This is the fixed gear that a camera head's pan drive walks round. It sits on a 20 mm spindle, on a 36 mm flange whose upper face is the datum. Three M3 screws come up through the flange at 14 mm radius, at 0°, 120° and 240°, and stand 4.1 mm proud. A 3 mm dowel at 60° on the same radius stands 5 mm proud.

The driving pinion has 15 teeth, module 0.6, 20° pressure angle and +0.3 profile shift. Its axis is 27 mm away, it spans from 0.6 mm below the datum to 5.6 mm above, and the ratio is 5:1. Directly above 5.6 mm the same shaft carries a larger gear of 13.9 mm radius.

The lower bearing's inner ring, 23.8 mm outside, must be supported 15 mm above the datum. Peak pan torque is 2.3 N m. The teeth are greased. We build 3,000 heads a year.

Five to one against 15 teeth makes 75 teeth, and a −0.3 shift keeps the 27 mm centre distance with the shifted pinion.

Peak tooth load is 2.3 / 0.0225 = 102 N. On a 5 mm face that's about 102 / (5 × 0.6 × 0.4) = 85 MPa, which suits free-cutting brass C360. Brass also hobs cleanly and runs well against steel. The 5 mm face stays inside the pinion's length and 0.6 mm under the larger gear.

A sleeve on top carries the bearing's inner ring at 15 mm, which saves a separate spacer. It's 23.5 mm across: inside the ring's outside diameter, and 1.3 mm clear of the larger gear.

The 20.03 mm bore centres the wheel on the spindle, with a chamfer at its foot. Three tapped holes take the screws, and a 3.04 mm reamed hole lets the dowel carry torque without fighting the bore for position. The blank is turned, then hobbed, and the holes are made in a jig.

The part in CadQuery (millimetres):

```python
"""Pan wheel."""

from math import acos, cos, degrees, pi, radians, sin, tan
import cadquery as cq

SHIFT = 0.3
BACKLASH = 0.05
PIN_D = 3
LEAD_IN = 0.3
SLIP = 0.02
PAN_MODULE, PAN_BEARING = 0.6, (20, 32, 7)
Z_PAN_WHEEL = 75
TOWER_Z = 27
FLANGE_SCREW_R = 14
PAN_WHEEL_Z, PAN_WHEEL_T, RING_SHOULDER = 12, 5, 23.5


def polar(r, angle):
    return r * cos(radians(angle)), r * sin(radians(angle))


FLANGE_SCREWS, FLANGE_DOWEL = [polar(FLANGE_SCREW_R, a) for a in (0, 120, 240)], polar(FLANGE_SCREW_R, 60)


def tip_d(module, z, shift=0):
    return module * (z + 2 + 2 * shift)


def teeth(module, z, shift=0):
    """An involute spur gear of 20 degrees, with a tooth on +x."""
    pitch, pressure = module * z / 2, radians(20)
    base, tip, root = pitch * cos(pressure), tip_d(module, z, shift) / 2, pitch - module * (1.25 - shift)

    def half(r):
        roll = acos(base / r)
        return degrees((pi / 2 + 2 * shift * tan(pressure)) / z - BACKLASH / 2 / pitch + tan(pressure) - pressure - tan(roll) + roll)

    middle = (root + tip) / 2
    profile = cq.Workplane("XY").moveTo(*polar(root, -half(root)))
    for a in (360 * k / z for k in range(z)):
        profile = (
            profile
            .threePointArc(polar(middle, a - half(middle)), polar(tip, a - half(tip)))
            .lineTo(*polar(tip, a + half(tip)))
            .threePointArc(polar(middle, a + half(middle)), polar(root, a + half(root)))
        )
        if a < 360 * (z - 1.5) / z:
            profile = profile.lineTo(*polar(root, a + 360 / z - half(root)))
    return profile.close()


PAN_WHEEL_BORE, PAN_WHEEL_L = PAN_BEARING[0] + 0.03, TOWER_Z - PAN_WHEEL_Z
DOWEL_D = PIN_D + 2 * SLIP
DOWEL_COUNTERSINK = round(DOWEL_D + 2 * LEAD_IN, 1)

ring = cq.Workplane("XY").circle(RING_SHOULDER / 2).extrude(PAN_WHEEL_L)

result = (
    teeth(PAN_MODULE, Z_PAN_WHEEL, -SHIFT)
    .extrude(PAN_WHEEL_T)
    .union(ring)
    .faces(">Z").workplane(origin=(0, 0, 0))
    .hole(PAN_WHEEL_BORE)
    .faces(">Z").workplane(origin=(0, 0, 0))
    .pushPoints(FLANGE_SCREWS)
    .hole(3)
    .faces(">Z").workplane(origin=(0, 0, 0))
    .pushPoints([FLANGE_DOWEL])
    .hole(DOWEL_D)
)

# Lead-ins of the bore and the dowel hole
result = result.edges(cq.selectors.NearestToPointSelector((0, 0, 0))).chamfer(0.6)
result = (
    result
    .edges(cq.selectors.NearestToPointSelector((*FLANGE_DOWEL, 0)))
    .chamfer((DOWEL_COUNTERSINK - DOWEL_D) / 2)
)
```
